- A camera's light sensor decides when night mode starts. Infrared emitters shine on the same board, and none of their light may reach the sensor from the side.
- Datum: the board's front face, on the sensor's axis. The sensor is under 1.3 mm high.
- The shell ahead has a flat seat, 4.8 mm across, at 3.9 mm. From there a 2.6 mm hole runs out to the head's surface, a ball of 27.5 mm radius whose centre lies 17.5 mm behind the datum and 11.2 mm below the axis.
- In the seat's lower side is a keyway, 1.4 mm wide and 1.5 mm deep.
- A clear light pipe has to be held on the axis: collar 2.8 mm thick from 1.3 to 2.7 mm, then a 1.5 mm stem to the surface.
- Screwing down the board closes the stack.
- Yearly need: 200,000.

The sleeve has to seal at both ends in spite of tolerances, so it is soft and a little too long. Black silicone blocks the light. It is pressed in a mould whose stepped pin forms the bore.

Its free length behind the seat is 4.5 mm for a 3.9 mm gap. The board squeezes it by 0.6 mm and shuts both faces. The 4.8 mm body matches the shell's seat, and a 3.4 mm bore surrounds the sensor and the pipe's collar.

Farther forward the bore narrows to 1.4 mm and grips the 1.5 mm stem, and its step stops the collar. The nose is 2.5 mm thick. The pipe goes into the sleeve first, and its stem swells the nose to about 2.56 mm: silicone keeps its volume, and √(2.5² − 1.4² + 1.5²) = 2.56. So it still enters the 2.6 mm hole, with 0.02 mm free all round. That gap lets no light in from the side, as the black wall surrounds the stem right to the tip.

The tip is cut to the head's ball, so it lies flush but slants. A key, 1.2 mm wide and 1.3 mm high, lets it go in only the right way round.

The model, in CadQuery:

```python
"""Sensor sleeve. Black sleeve that keeps the emitters' light off the light sensor; from the emitter board forward, flush with the head. Its key clocks the slanted tip."""

import cadquery as cq

HEAD_R = 27.5
SENSOR_RISE, SENSOR_HOLE_D = 11.2, 2.6
SLEEVE_SEAT, SLEEVE_D, SLEEVE_BORE_D, SLEEVE_GRIP = 21.4, 4.8, 3.4, 0.1
SLEEVE_KEY_W, SLEEVE_KEY_H = 1.2, 1.3
SLEEVE_SQUEEZE = 0.6
SENSOR_PIPE_D = 1.5
SENSOR_PIPE_STEP = 20.2
EMITTER_BACK = 16.5
EMITTER_T = 1
EMITTER_FRONT = EMITTER_BACK + EMITTER_T

seat, step, grip = SLEEVE_SEAT - EMITTER_FRONT, SENSOR_PIPE_STEP - EMITTER_FRONT, (SENSOR_PIPE_D - SLEEVE_GRIP) / 2
nose = (SENSOR_HOLE_D - SLEEVE_GRIP) / 2  # the light pipe swells it nearly to the hole's size
key_l = SLEEVE_D / 2 - 1.1

key = cq.Workplane("XY", origin=(0, -1 - key_l, seat)).box(
    SLEEVE_KEY_W, key_l, SLEEVE_KEY_H, centered=(True, False, False)
)
head = cq.Workplane("XY", origin=(0, -SENSOR_RISE, -EMITTER_FRONT)).sphere(HEAD_R)

sleeve = (
    cq.Workplane("XZ")
    .polyline([
        (SLEEVE_BORE_D / 2, -SLEEVE_SQUEEZE), (SLEEVE_D / 2, -SLEEVE_SQUEEZE), (SLEEVE_D / 2, seat), (nose, seat), (nose, 10),
        (grip, 10), (grip, step + 0.2), (grip + 0.2, step), (SLEEVE_BORE_D / 2, step),
    ])
    .close()
    .revolve(360, (0, 0, 0), (0, 1, 0))
    .union(key)
    .intersect(head)
)

result = sleeve
```
